A torsion spring sits round the lower pin of a derailleur's link, and this sleeve keeps it centred and stops it from creeping forward. The pin is 3.97 mm in diameter and the link's cheeks stand 22.0 mm apart. Measured from the front cheek's inner face, the coil lies from 9.8 to 19.4 mm. Its bore is 6.3 mm and shrinks to 6.2 mm as the cage swings through 33 degrees. The place is open to grit, water and salt, and nobody will grease it. We need 60,000 a year.

The sleeve rubs on a steel pin and a steel spring without grease, so it is acetal. Injection moulding on a core pin makes it in one shot.

It is 21.7 mm long, which leaves 0.3 mm of play between the cheeks. Under the coil the outside is 5.6 to 5.9 mm, so the spring stays free when wound to a 6.2 mm bore. Just ahead of the coil it steps up to 6.5 mm. The coil cannot pass that, so it cannot creep forward. A second step to 6.9 mm follows at the front end.

A long thin core needs draft to let go. The bore therefore opens from 4.1 mm at the rear to 4.55 mm at the front, and the outside tapers the same way. The wall grows from 0.75 to 1.2 mm toward the front, where the mould is gated, so the melt flows from thick to thin.

The model, in FreeCAD:

```python
"""Sleeve. z runs rearward from its front end, which lies 0.15 mm behind the front cheek's inner face when the play is shared equally."""

from math import radians, tan
import FreeCAD as App
import Part
from FreeCAD import Vector

LINK_W = 25
END_PLAY = 0.15
SHEET = 1.5
ARBOR_D, ARBOR_BORE = 5.6, 4.1  # at the thin end


def turned(*profile):
    """A round piece about z from its half section (radius, z)."""
    points = [Vector(r, 0, z) for r, z in profile]
    face = Part.Face(Part.makePolygon(points + points[:1]))
    return face.revolve(Vector(0, 0, 0), Vector(0, 0, 1), 360)


def make_tube(length, *collars):
    """Moulded, so drafted inside and out; collars are (diameter, where it ends)."""
    flare, start, outside = tan(radians(0.6)), 0, []
    for d, end in (*collars, (ARBOR_D, length)):
        outside += [(d / 2 + (end - start) * flare, start), (d / 2, end)]
        start = end
    return turned((ARBOR_BORE / 2 + length * flare, 0), *outside, (ARBOR_BORE / 2, length))


result = make_tube(LINK_W - 2 * SHEET - 2 * END_PLAY, (6.9, 3.6), (6.5, 9))
Part.show(result)
```
